- Drives a small ducted thruster: 98 N at standstill from 1.0 N m at 2,900 rpm, with 2.5 N m at starting. It also runs astern. Ahead, it turns clockwise seen from the outlet.
- Datum: the centre of a 3 x 14 mm cross pin in the shaft. "Ahead" is toward the motor.
- The shaft is 6.98 mm across. A fixed housing starts 3 mm ahead.
- A washer, 12 mm across and 1.6 mm thick, lies from 17.6 to 19.2 mm aft, under a 21 mm nut on the shaft's M6 end.
- The duct's bore is 103 mm, cylindrical from 4 mm ahead to 15 mm aft. Its outlet is about 107 mm wide before it flares.
- Sea water, with some sand and weed.
- 500 a year, without moulds or dies.

To give 98 N through a 107 mm outlet, the jet must leave at √(98 / (1,025 × 0.0090)) = 3.3 m/s, about 3.7 m/s past the blades. A pitch of 100 mm advances 4.8 m/s at 2,900 rpm, which leaves the blades some slip to work with. The diameter is 101.2 mm, 0.9 mm clear of the duct.

I use 6061, milled from a turned blank and hard anodised against sand. Three blades cover less than half the circle seen end on, so a ball mill reaches both faces. They taper from 3.4 mm thick at the root to 1.8 mm at the tip. One blade's load, about 27 N square to its root section and 24 mm out from the hub, gives roughly 30 MPa at the root.

The hub is 23 mm across and 21 mm long, and stops 1 mm short of the housing. A closed slot in its front end drops over the pin, carries the torque and keeps the pin from sliding out. A recess at the back centres the washer.

CAD program (build123d, mm):

```python
"""Propeller. z = 0 is the blades' middle plane, 8.5 mm aft of the cross pin's centre; +z is ahead."""

import math
from build123d import *

BREAK = 0.3  # broken edges
PROP_D = 101.2
BLADES = 3
PROP_PITCH = 100
BLADE_W, BLADE_WIDEST, BLADE_EDGE_R = 36.8, 48, 62  # seen along the shaft, both edges are arcs
ROOT_T, TIP_T, CAMBER = 3.4, 1.8, 0.2
BLEND_L, BLEND_H = 5, 2  # the root swells into the hub, round enough for a ball mill
HUB_D, HUB_L = 23, 21
HUB_BORE = 7  # slides onto the 6.98 mm shaft
HUB_RECESS_D, HUB_RECESS_L = 12.5, 1.4  # takes the ISO 7089 M6 washer
PIN_D, PIN_L, PIN_SLOT_W, PIN_SLOT_DEPTH = 3, 14, 3.1, 3.5  # ISO 2338; the hub's closed slot keeps it in the shaft


def blade_point(r, turn):
    """A point of the blade's section on the cylinder of radius r; turn runs from the leading edge over the back (0 to pi) and the face."""
    centre = Vector(BLADE_WIDEST, BLADE_EDGE_R - BLADE_W / 2)
    half_angle = math.acos((r**2 + centre.length**2 - BLADE_EDGE_R**2) / (2 * r * centre.length)) - math.atan2(centre.Y, centre.X)
    slope = math.atan(PROP_PITCH / (math.tau * r))
    swell = BLEND_H * max(1 - (r - HUB_D / 2) / BLEND_L, 0) ** 5
    thick = ROOT_T + (TIP_T - ROOT_T) * (2 * r - HUB_D) / (PROP_D - HUB_D)
    full = math.sin(turn)
    along = (r * half_angle / math.cos(slope) + swell) * math.cos(turn)
    off = full * (swell + thick * (0.4 + 0.1 * full**2)) + CAMBER * thick * full**2
    angle = (along * math.cos(slope) - off * math.sin(slope)) / r
    return r * math.cos(angle), r * math.sin(angle), along * math.sin(slope) + off * math.cos(slope)


def blade():
    """One blade along +x, lofted through sections that lie closer together toward the root."""
    root, tip, rows, steps = HUB_D / 2 - 0.2, PROP_D / 2 + 1, 18, 12
    radii = [root + (tip - root) * k / rows * (0.1 + 0.9 * k / rows) for k in range(rows + 1)]
    sections = [Wire([Edge.make_spline([blade_point(r, math.pi * (side + k / steps)) for k in range(steps + 1)], parameters=list(range(steps + 1))) for side in (0, 1)]) for r in radii]
    skin = Shell.make_loft(sections)
    rims = skin.edges().sort_by(lambda e: math.hypot(e.center().X, e.center().Y))
    ends = [Face.make_surface_from_curves(back, face.reversed()) for back, face in (rims[:2], rims[-2:])]
    return Solid(Shell([*skin.faces(), *ends]))


with BuildPart(mode=Mode.PRIVATE) as slot:
    with BuildSketch():
        SlotCenterToCenter(PIN_L, PIN_SLOT_W)
    extrude(amount=-PIN_SLOT_DEPTH)
    fillet(slot.edges().group_by(Axis.Z)[0], PIN_D / 2)
with BuildPart() as propeller:
    Cylinder(HUB_D / 2, HUB_L, rotation=(0, 0, 180 / BLADES))
    with Locations(Plane.XY.offset(-HUB_L / 2).reverse()):
        CounterBoreHole(HUB_BORE / 2, HUB_RECESS_D / 2, HUB_RECESS_L)
    chamfer([e for e in propeller.edges().filter_by(GeomType.CIRCLE) if abs(e.arc_center.Z) > HUB_L / 2 - BREAK], BREAK)
    with Locations((0, 0, HUB_L / 2)):
        add(slot.part, mode=Mode.SUBTRACT)
    with PolarLocations(0, BLADES):
        add(blade())
    Cylinder(PROP_D / 2, 2 * HUB_L, rotation=(0, 0, 180 / BLADES), mode=Mode.INTERSECT)

result = propeller.part
```
